Under the tube loader's table there's a 15 mm aluminium base plate, and the loader's four air valves have to stand upright on it. They come as one manifold. I need what holds it up.

Heights are from the base's top face. The manifold's back is 168 x 36, flat, with its long middle line at 52. Two M4 screws, 156 apart on that line, pass through its 18 mm thickness. The coils reach up to 102. The table's underside is at 175, and a motor stands 110 mm to the right of the manifold's middle. The manifold weighs 0.72 kg. Fitters push hoses into its front at heights up to 56, with about 50 N. Two of these hoses, 4 mm thick, come from behind and pass under the manifold. The base lies flat on the machine's deck; it can be drilled from below, with the screw heads sunk. Indoors, 60 a year.

A flat plate on edge does the whole job: 6061, 194 long, 105 high and 8 thick, milled. It ends 3 mm above the coils and 12 mm short of the motor.

The hard moment is a hose being pushed in: 50 N at 56 mm is 2,800 N mm. The section at the foot, 194 x 8²/6 = 2,070 mm³, sees 1.4 MPa. The thickness is there for the threads. Two M4 x 20 screws come up through the base into the bottom edge, 150 apart, their heads sunk 5 mm, with 10 mm of thread. Prying over half the thickness, 4 mm, loads each with about 350 N, which M4 in aluminium carries.

The manifold's own screws go into two tapped through-holes 156 apart, so there are no nuts to hold behind. Four 12 mm holes lie in a row below the valves. The two hoses from behind go through one of them side by side, 8 mm wide.

The model, in OpenSCAD:

```openscad
// Valve plate. z = 0 is the top of the loader's table;
// the base's top face, from which the brief's heights run, lies at z = -190.

$fn = 96;

eps = 0.01;

PITCH = 0.7;  // M4, ISO 261 coarse
DECK_Z = 900;
LOADER_Z = 1105;  // the table's top under the tube's outlet

LOADER_BASE_Z = [DECK_Z - LOADER_Z, DECK_Z - LOADER_Z + 15];
VALVE_PLATE = [[-414, -220], [-50, -42], [LOADER_BASE_Z[1], -85]];
LOADER_VALVES = [-318, -50, -138];
VALVE_PITCH = 38;
VALVE_HOLES = 156;

SCREW_D = 4;
VALVE_PLATE_SCREW_LENGTH = 20;
VALVE_PLATE_SCREW_SPAN = 150;
LOADER_VALVE_SCREW_LENGTH = 25;

function middle(ends) = (ends[0] + ends[1]) / 2;

// A block between three pairs of faces.
module block(xs, ys, zs) {
    translate([xs[0], ys[0], zs[0]])
        cube([xs[1] - xs[0], ys[1] - ys[0], zs[1] - zs[0]]);
}

// A blind tapped hole up from the screw head's seat, with the core drilled deeper.
module blind_tap(d, length) {
    runout = ceil(3 * PITCH);
    depth = length + runout / 2;
    cylinder(d = d, h = depth);
    cylinder(d = d - PITCH, h = depth + runout);
}

difference() {
    block(VALVE_PLATE[0], VALVE_PLATE[1], VALVE_PLATE[2]);

    // Screws from below, through the loader's base
    for (side = [-1, 1])
        translate([middle(VALVE_PLATE[0]) + side * VALVE_PLATE_SCREW_SPAN / 2,
                   middle(VALVE_PLATE[1]),
                   LOADER_BASE_Z[0] + 5])
            blind_tap(SCREW_D, VALVE_PLATE_SCREW_LENGTH);

    // Tapped right through for the valves' screws
    for (side = [-1, 1])
        translate([LOADER_VALVES[0] + side * VALVE_HOLES / 2,
                   LOADER_VALVES[1] - 18,
                   LOADER_VALVES[2]])
            rotate([-90, 0, 0])
                cylinder(d = SCREW_D, h = LOADER_VALVE_SCREW_LENGTH + 4);

    // A bore under each valve
    for (k = [0:3])
        translate([LOADER_VALVES[0] + (k - 1.5) * VALVE_PITCH,
                   LOADER_VALVES[1] - eps,
                   LOADER_VALVES[2] - 34])
            rotate([-90, 0, 0])
                cylinder(d = 12, h = 8 + 2 * eps);
}
```
